Two seams of a small servo case must stay dry at IP67, from −20 to 60 °C. One design of seal should serve both, so we need 100,000 a year.

The case is 22.8 × 12.6 mm with R1.4 corners. Its middle piece, between the seams, is drafted, so that piece's upper edge lies 0.1 mm inside this outline. Inside each seam runs a lip, 0.65 mm in from the full outline. With the screws tight, hard stops leave a gap of 0.5 mm at the outer edge. One face of the gap is flat. The other falls away toward the lip from 0.15 mm inside the edge, so the gap at the lip is 0.65 mm. The seal is laid round the lip by hand before the cover goes on, and must not creep outward when squeezed.

The gap is a wedge, so the cord is one too: 0.67 mm thick at its outer edge and 0.9 mm at the lip. That gives 25% squeeze outside and 28% inside, and the slope holds the cord against the lip.

Silicone stays elastic over the whole temperature range. The ring is pressed in a shut mould that parts at mid height, so the flash line stays off both sealing faces.

Its inside follows the lip exactly, 21.5 × 11.3 mm, so it stays put while the cover is fitted. It is 0.6 mm wide and ends 0.05 mm inside the case's full outline; at the upper seam it stands 0.05 mm past the drafted edge of the middle piece. Rubber keeps its volume: the cord's section is 0.46 mm² and the gap inside the outline holds 0.36 mm², so when squeezed it still bulges past the outline, by 0.2 mm on average and, as the bulge is round, by about 0.3 mm at its crest. The outer edge of the flat side is rounded. Turned over, the same ring fits the other seam.

The part in CadQuery (millimetres):

```python
"""Gasket. A wedge-shaped cord round the lip, thick inside; the origin is in the middle plane of its outer edge."""

import cadquery as cq

CASE_L, CASE_W, CASE_R = 22.8, 12.6, 1.4
GASKET_W = 0.6
GASKET_OUTER_T, GASKET_INNER_T = 0.67, 0.9      # squeezed by a quarter
LIP_INSET = 0.65


def level(z):
    return cq.Workplane("XY", origin=(0, 0, z))


def outline(inset=0.0):
    """The case's plan, or a line that runs inside it."""
    return (
        cq.Sketch()
        .rect(CASE_L - 2 * inset, CASE_W - 2 * inset)
        .vertices()
        .fillet(max(CASE_R - inset, 0.4))
        .reset()
    )


def dish(inset, z0, z1):
    """A slope all round, from a line inside the case's plan to the lip."""
    return (
        level(z0)
        .placeSketch(outline(inset), outline(LIP_INSET).moved(cq.Location(cq.Vector(0, 0, z1 - z0))))
        .loft(ruled=True)
    )


rim = LIP_INSET - GASKET_W
gasket = (
    level(-GASKET_OUTER_T / 2)
    .placeSketch(outline(rim))
    .extrude(GASKET_OUTER_T)
    .faces("<Z")
    .edges()
    .fillet(GASKET_OUTER_T / 4)
    .union(dish(rim, GASKET_OUTER_T / 2, GASKET_INNER_T - GASKET_OUTER_T / 2))
    .cut(level(-GASKET_INNER_T).placeSketch(outline(LIP_INSET)).extrude(2 * GASKET_INNER_T))
)

result = gasket
```
